Keep a 24 V controller board from shorting on the aluminium web behind it. Positions are from the board's centre. The board is 39 x 30 mm with 4 mm corner radii, and two M3 posts at (-3, ±11) clamp it to the web. Solder pins stand out of its back in rows at x ±16.3, none further than 8 mm from the middle of the row, over windows in the web. At (-6, 0) a thermal pad, 9 x 12 mm and 2 mm thick, carries heat from the board into a pocket in the web that is 1.35 mm deep and 10 x 13 mm. The pad works best squeezed by 15 to 25%. The part between board and web sets that squeeze. The surroundings are dry and closed; 1,000 gripper controllers are built each year.

The thermal pad decides the thickness. Squeezed by 20% it is 1.6 mm thick, of which the pocket takes 1.35 mm, so 0.25 mm is left for the insulation. PET film of that thickness withstands far more than 24 V and lies flat under the board.

A pad of 9 x 12 mm is too large for that squeeze. Silicone spreads but hardly loses volume, and the pad's 200 mm³ meet only 191 mm³ of room in pocket and window: it fills them at 1.68 mm and holds the board up by 0.08 mm. The pad's designer is therefore asked to cut it to 8 x 11 mm, still 2 mm thick and with 3 mm corners, while the pocket and the film's window stay at 10 x 13 mm. Its 161 mm³ spread to 100 mm² at 1.6 mm, and pocket and window offer 119 mm².

The outline copies the board's, with its 4 mm corners, so no part of the board's back faces bare metal at the edge. Two 3.4 mm holes pass the posts, which clamp the film without adhesive.

For the solder pins there is one slot on each side, 20 x 3.6 mm, longer than the longest row, so the pins can sit anywhere along it. A window of 10 x 13 mm matches the pad's pocket and lets the pad touch the board directly. All these cuts are simple closed shapes, so a steel-rule die makes outline and windows in one stroke.

The model, in build123d:

```python
"""Insulating film."""

from build123d import *

CLEAR = {2: 2.4, 2.5: 2.9, 3: 3.4, 5: 5.5}
PAD_AT = (-6, 0)
PAD_W = 8
PAD_H = 11
PAD_R = 3
PAD_ROOM = (PAD_W + 2, PAD_H + 2, PAD_R + 0.5)  # the squeezed pad spreads into it
BOARD_W = 39
BOARD_H = 30
BOARD_R = 4
FILM_T = 0.25
BOARD_SCREW, BOARD_HOLES = 3, [(-3, -11), (-3, 11)]
SOCKET_X, PIN_SLOT_L, PIN_SLOT_W = 16.3, 20, 3.6


def board_outline():
    with BuildSketch() as sketch:
        RectangleRounded(BOARD_W, BOARD_H, BOARD_R)
        with Locations(*BOARD_HOLES):
            Circle(CLEAR[BOARD_SCREW] / 2, mode=Mode.SUBTRACT)
    return sketch.sketch


with BuildPart() as film:
    with BuildSketch():
        add(board_outline())
        with GridLocations(2 * SOCKET_X, 0, 2, 1):
            SlotOverall(PIN_SLOT_L, PIN_SLOT_W, rotation=90, mode=Mode.SUBTRACT)
        with Locations(PAD_AT):
            RectangleRounded(*PAD_ROOM, mode=Mode.SUBTRACT)
    extrude(amount=FILM_T)

result = film.part
```
